Close an ABS battery box for good with a cover that also keeps the soft cell away from live contacts in a fall; 200,000 a year. The box's rim is the datum for height and its front face for length, in mm: outside 22.6 x 43.0 with 1.5 corners, walls 1.15 thick, and a roof in the drone leaves 1.25 above the rim. The 19 wide pouch, its long edges rounded to a radius of 1.95, starts 9.5 from the front with its top 0.55 below the rim, while its circuit runs forward from there to 5.0, with its top 4.15 below the rim, and the socket's contacts end at 6.5. Two ribs of the box, beyond 8.9 either side of the middle, have front faces at 6.78 and rear faces at 7.95; the socket stands flush with the rim in a front notch 5.5 wide, and floor vents of 1.2 x 8, centred ±3.4 and ±6.2 across at 13.8 and 29.8, want openings above.

A cover that users must not open is best welded, and with the box in ABS the lid is ABS too. Ultrasound does it in one short stroke without glue or screws.

The plate is 1 mm thick, which leaves 0.25 mm under the roof. A ridge 0.4 mm wide and 0.3 mm high runs along the middle of the rim and melts into it, broken only at the socket. Six tongues reach 0.8 mm down inside the walls, so the lid is in place before the ridge touches.

A cross wall 1.3 mm thick hangs in front of the pouch, 0.2 mm clear of it. It goes down 3.85 mm and ends 0.3 mm above the circuit. In a fall the cell pushes it against the box's two ribs and stops 2.8 mm short of the contacts.

Eight slots lie over those in the floor.

The model, in build123d:

```python
"""Battery lid. Welded onto the case by ultrasound. The energy director round its rim is drawn as moulded, sunk into the rim that it melts on.
The origin is the drone's: the case's rim lies at z = 12.25 and its front face at y = -9.8, with the rear toward +y."""

import math
from build123d import *

WALL = 1
DRAFT, ROUND_DRAFT = 0.6, 1
COVE = 0.55
BELLY = 2.7
RIB = 1.25
VENT_W, VENT_L = 1.2, 8
TAPE_L = 8
TAPE_T = 0.5
FLOOR = BELLY + WALL
PACK_HALF = 11.3
PACK_FRONT = -9.8
PACK_REAR = 33.2
PACK_TOP = 13.25
PACK_WALL, PACK_SIDE = 1, 1.15  # floor and lid; sides
PACK_FLOOR, PACK_RIM, PACK_MIDDLE = FLOOR + PACK_WALL, PACK_TOP - PACK_WALL, (PACK_FRONT + PACK_REAR) / 2
PACK_TAPE_Y = 12
PACK_VENTS = [(x, PACK_TAPE_Y + way * (TAPE_L + VENT_L) / 2) for x in (-6.2, -3.4, 3.4, 6.2) for way in (-1, 1)]  # over the vents in the case's floor
DIRECTOR_W, DIRECTOR_H, LID_TONGUE = 0.4, 0.3, 0.8  # the ridge that melts in the lid's weld, and the tongues that locate the lid before it touches
CELL_L = 36.5
CELL_BOARD = 4.5
CELL_BOARD_T = 2.8
CELL_REAR = 31.7
BULKHEAD_Y, BULKHEAD_T = CELL_REAR - CELL_L + CELL_BOARD - 0.2, 1.3  # a wall of the lid stops the pouch short of the socket's pins
POWER_W = 5.4
POWER_H = 3
POWER_Z = PACK_RIM - POWER_H / 2


def tan(degrees):
    return math.tan(math.radians(degrees))


def pad(x0, x1, y0, y1, z0, z1, draft=DRAFT):
    """A rib or a pocket: a rectangle at z0 that narrows toward z1 by its draft."""
    with BuildPart() as block:
        for z, less in ((z0, 0), (z1, 2 * abs(z1 - z0) * tan(draft))):
            with BuildSketch(Plane.XY.offset(z)):
                with Locations(((x0 + x1) / 2, (y0 + y1) / 2)):
                    Rectangle(abs(x1 - x0) - less, abs(y1 - y0) - less)
        loft(ruled=True)
    return block.part


def vents(places, z):
    with BuildSketch(Plane.XY.offset(z)) as slots:
        with Locations(*places):
            SlotOverall(VENT_L, VENT_W, rotation=90)
    return slots.sketch


def pack_plan(z, inset):
    with BuildSketch(Plane.XY.offset(z)) as plan:
        with Locations((0, PACK_MIDDLE)):
            RectangleRounded(2 * (PACK_HALF - inset), PACK_REAR - PACK_FRONT - 2 * inset, max(1.5 - inset, COVE + 0.15))
    return plan.sketch


def socket_notch():
    return pad(-POWER_W / 2 - 0.07, POWER_W / 2 + 0.07, PACK_FRONT - 1, PACK_FRONT + 2, PACK_RIM + 0.1, POWER_Z - POWER_H / 2)


inside = PACK_HALF - PACK_SIDE - 0.05
with BuildPart() as lid:
    for way, mode in ((-1, Mode.ADD), (1, Mode.SUBTRACT)):
        loft([pack_plan(PACK_RIM, (PACK_SIDE + way * DIRECTOR_W) / 2), pack_plan(PACK_RIM - DIRECTOR_H, PACK_SIDE / 2 + way * 0.03)], ruled=True, mode=mode)
    add(socket_notch(), mode=Mode.SUBTRACT)
    extrude(pack_plan(PACK_RIM, 0), amount=PACK_WALL)
    chamfer(lid.edges().group_by(Axis.Z)[-1], 0.4)
    with BuildSketch(Plane.XY.offset(PACK_RIM)):  # tongues locate it in the case
        with Locations(*[(side * (inside - PACK_WALL / 2), y) for side in (1, -1) for y in (BULKHEAD_Y - BULKHEAD_T - RIB - 2.1, PACK_REAR - 4)]):
            Rectangle(PACK_WALL, 4)
        with Locations(*[(side * 6.5, PACK_FRONT + PACK_SIDE + PACK_WALL / 2 + 0.05) for side in (1, -1)]):
            Rectangle(4, PACK_WALL)
    extrude(amount=-LID_TONGUE)
    add(pad(-inside, inside, BULKHEAD_Y - BULKHEAD_T, BULKHEAD_Y, PACK_RIM, PACK_FLOOR + TAPE_T + CELL_BOARD_T + 0.4, ROUND_DRAFT))
    extrude(vents(PACK_VENTS, PACK_RIM), amount=PACK_WALL, mode=Mode.SUBTRACT)

result = lid.part
```
